Pressing this piece with a finger, through a 1.6 mm silicone glove, frees the wrist of an artificial hand. It slides radially in a pocket that reaches 10.3 mm back from the hand's flange: 15 mm wide from 14.3 to 20.5 mm off the wrist's axis, and 11.5 mm wide from there to the 25 mm outside. The glove's inner face is about 31 mm off the axis. A 3 x 12 mm steel pin, parallel to the axis at 20.5 mm radius, must end 16.5 mm behind the flange, in the notch of a ring; moving 3.7 mm inward frees it. The wrist holds 3 N m, and a slot in the pocket's floor steadies the pin. A spring of 3 mm diameter, 12.3 mm long as fitted, stands on the pocket's inner wall, with its middle 2.8 mm behind the flange. We need 150 a year.

A stepped block with two crossing holes is quick to print from PA12 powder, and only the pin's seat needs reaming.

The body is 11 mm wide and 9.7 mm thick, so it slides freely in its pocket. Ears 14.4 mm wide catch behind the step at 20.5 mm radius and keep the spring from pushing the button out. The inner face rests at 18 mm and meets the pocket's wall after 3.7 mm, with the pin free.

The outer end reaches 29.5 mm, 4.5 mm proud of the wrist, and stays 0.8 mm proud when pressed. Its edges are rounded by 2 mm to spare the glove.

The pin's hole is drawn at 2.93 mm and grips 5.5 mm of the 3 mm pin. The spring sits in a 3.4 mm hole, 8.6 mm deep, which guides most of its length and leaves 2.9 mm of nylon under the finger.

CAD program (build123d, mm):

```python
"""Wrist button. Z is the wrist's axis and runs toward the hand, with the back of the flange at z = -8; X runs outward, toward the finger.
BUTTON_X and BUTTON_SPRING_X are places along Z."""

from build123d import *

LOCK_R = 20.5
LOCK_STROKE = 3.7
BUTTON_R, BUTTON_WIDTH, BUTTON_EARS, BUTTON_X, BUTTON_SPRING_X = (18, 29.5), 11, 14.4, (-18, -8.3), -10.8
BUTTON_SPRING = dict(wire=0.35, outer=3, active_coils=12, free_length=15, fitted_length=12.3)
PIN_D = 3
PRESS = 0.07
PIN_TIGHT = PIN_D - PRESS
ADD = Mode.ADD
CUT = Mode.SUBTRACT


def about(size, middle=0):
    return middle - size / 2, middle + size / 2


def slab(xs, ys, zs, mode=ADD, on=Plane.XY):
    with BuildSketch(on.offset(zs[0])) as outline:
        with Locations((sum(xs) / 2, sum(ys) / 2)):
            Rectangle(xs[1] - xs[0], ys[1] - ys[0])
    extrude(outline.sketch, zs[1] - zs[0], dir=on.z_dir, mode=mode)


def rounds(d, zs, spots=((0, 0),), mode=ADD, on=Plane.XY):
    with BuildSketch(on.offset(zs[0])) as outline:
        with Locations(*spots):
            Circle(d / 2)
    extrude(outline.sketch, zs[1] - zs[0], dir=on.z_dir, mode=mode)


def holes(d, zs, spots=((0, 0),), on=Plane.XY):
    rounds(d, zs, spots, CUT, on)


with BuildPart() as button:
    slab(BUTTON_R, about(BUTTON_WIDTH), BUTTON_X)
    fillet(button.faces().sort_by(Axis.X)[-1].edges(), 2)
    slab((BUTTON_R[0], LOCK_R), about(BUTTON_EARS), BUTTON_X)
    holes(PIN_TIGHT, (BUTTON_X[0], BUTTON_SPRING_X), [(LOCK_R, 0)])
    holes(BUTTON_SPRING["outer"] + 0.4, (0, BUTTON_R[0] - LOCK_STROKE + BUTTON_SPRING["fitted_length"]), [(0, BUTTON_SPRING_X)], Plane.YZ)

result = button.part
```
